Keep the soft lithium grease of a robot's joint drive in, and hall dust out, where the output turns in the housing. The turning part is a steel flange with a ground rim, 54 mm across and 3 mm high, whose top is the datum; round it stands a fixed ring with a 62 mm bore, from 0.5 to 3 mm below that datum, and at 3 mm lies the fixed outer ring of the bearing, open inside 55.2 mm. The driven link sweeps over the gap at the height of the datum, the rim turns either way at up to 32 rad/s, and 36,000 seals are needed a year.

There are only 4 mm between rim and ring and 3 mm of height, too little for a standard seal with a metal case and spring. This one is plain NBR, which stands up to the grease, pressed in a mould.

A heel 1 mm wide stands on the bearing's outer ring. Its outside is 61.94 mm, which leaves 0.03 mm all round for adhesive in the bore. From its top a web about 1 mm thick reaches inward to the lip. The web is free underneath, so it can bend and follow the rim.

The lip's bore is 53.7 mm, a squeeze of 0.15 mm on each side. It touches over only 0.4 mm of height, to keep friction low at 0.86 m/s. The top lies 0.7 mm below the link that sweeps over it. Every inner face opens downward, so a simple two-part mould releases the seal.

CAD program (FreeCAD, mm):

```python
"""Large lip seal."""

import FreeCAD as App
import Part
from FreeCAD import Vector


def turned(profile):
    """The solid that an outline of (radius, z) makes about Z."""
    points = [Vector(r, 0, z) for r, z in profile]
    face = Part.Face(Part.makePolygon(points + points[:1]))
    return face.revolve(Vector(0, 0, 0), Vector(0, 0, 1), 360)


LARGE = dict(flange=54, face=-3, bearing=(50, 66, 8))
LIP_SEAL = dict(top=-0.7, heel=1, root=1, lip=0.4, squeeze=0.15, play=0.03)


def clamp_ring_size(s):
    return s["bearing"][1] - 4


s = LARGE

k, heel, rim = LIP_SEAL, clamp_ring_size(s) / 2 - LIP_SEAL["play"], s["flange"] / 2 - LIP_SEAL["squeeze"]

result = turned([
    (heel, k["top"]),
    (heel, s["face"]),
    (heel - k["heel"], s["face"]),
    (heel - k["heel"] - 0.1, k["top"] - k["root"]),
    (rim + k["lip"], k["top"] - k["root"] + 0.1),
    (rim, k["top"] - k["lip"]),
    (rim, k["top"]),
])
Part.show(result)
```
